A fan on a removable plate hangs from two strips, one along each long wall of a ceiling unit's housing. Measured from the wall's inner face, the housing's middle and its foot, the plate's top lies 48 mm up and is drawn against the strip by four M5 screws from below, 32.5 mm in, at ±32 and ±200 along. The plate's upturned end flanges come to 50.5 mm from the wall. The 1 mm steel wall has 3.2 mm rivets 59 up, at 0, ±100 and ±200. At each end of the housing a ledge, also 48 up, begins 477.5 mm from the middle and takes a rivet at 487.5, 32.5 mm in. The fan weighs about 7 kg and shakes at 20 Hz; the thin wall alone would let it sway. The screws must hold in the strip without loose nuts, and 4,000 strips are needed a year.

The strip has to be a flat seat, a wall bracket and a tie to the end ledges at once. I fold it from 2 mm 5052, thick enough to hold clinch nuts, which go into four 6.4 mm holes and let the fan be fitted from below.

It is 995 mm long, so it laps each ledge by 20 mm with the rivet in the middle. That tie carries sideways force to the housing's ends instead of leaving it to the wall.

The strip reaches 48 mm in, 2.5 mm short of the plate's flanges. A 20 mm lip turned up along the inner edge stiffens it over its whole length. The leg on the wall is also 20 mm high, with five rivets 11 mm above the seat. It is 440 mm long, 20 mm past the outer rivets; beyond it the strip stands 6 mm off the wall.

The model, in CadQuery:

```python
"""Bearer. Seats the motor plate, and runs on to the end ledges so that the fan can't sway with the thin wall.

X runs along the wall from the housing's middle. Y counts from the housing's centre line, so the wall's inner face is at -286.5.
Z counts from the seat, the strip's underside, 48 above the housing's foot.
"""

import cadquery as cq

T = 1
BEARER_T = 2
RIVET_HOLE = 3.4
CLINCH_M5_HOLE = 6.4
LENGTH = 1175
WIDTH = 575
FLANGE = 20
INSIDE = WIDTH / 2 - T
LEDGE_W = 110
LEDGE_Z = 48
BEARER_L, BEARER_W, BEARER_LEG_L = LENGTH - 2 * (LEDGE_W - FLANGE), 48, 440
BEARER_XS, BEARER_RIVET_Z = [100 * i for i in range(-2, 3)], 59
LAP_X, SCREW_Y = (BEARER_L - FLANGE) / 2, 254
RIB_ROW = 32
RIB_SCREWS, CORNER_SCREWS = ([(sx * x, sy * SCREW_Y) for sy in (-1, 1) for sx in (-1, 1)] for x in (RIB_ROW, BEARER_XS[-1]))
BEARER_NUTS = [(x, y) for x, y in RIB_SCREWS + CORNER_SCREWS if y < 0]


def folded(edge, wall, length, t=BEARER_T):
    """Sheet with one square bend: a floor from edge to the outside of the wall, and the wall up to FLANGE."""
    radius = 2 * t
    s = 1 if edge > wall else -1
    return (
        cq.Workplane("YZ")
        .moveTo(edge, 0)
        .lineTo(wall + s * radius, 0)
        .tangentArcPoint((wall, radius), relative=False)
        .lineTo(wall, FLANGE)
        .lineTo(wall + s * t, FLANGE)
        .lineTo(wall + s * t, radius)
        .tangentArcPoint((wall + s * radius, t), relative=False)
        .lineTo(edge, t)
        .close()
        .extrude(length / 2, both=True)
    )


def holes(plane, points, d=RIVET_HOLE):
    """Holes square to a plane, through the sheet behind it."""
    return cq.Workplane(plane).pushPoints(points).circle(d / 2).extrude(-BEARER_T)


inner = BEARER_W - INSIDE
outside = cq.Plane(origin=(0, -INSIDE, 0), xDir=(1, 0, 0), normal=(0, -1, 0))
top = cq.Plane(origin=(0, 0, BEARER_T), xDir=(1, 0, 0), normal=(0, 0, 1))

result = (
    folded(3 * BEARER_T - INSIDE, inner, BEARER_L)
    .union(folded(-SCREW_Y, -INSIDE, BEARER_LEG_L))
    .cut(holes(outside, [(x, BEARER_RIVET_Z - LEDGE_Z) for x in BEARER_XS]))
    .cut(holes(top, [(s * LAP_X, -SCREW_Y) for s in (-1, 1)]))
    .cut(holes(top, BEARER_NUTS, CLINCH_M5_HOLE))
)
```
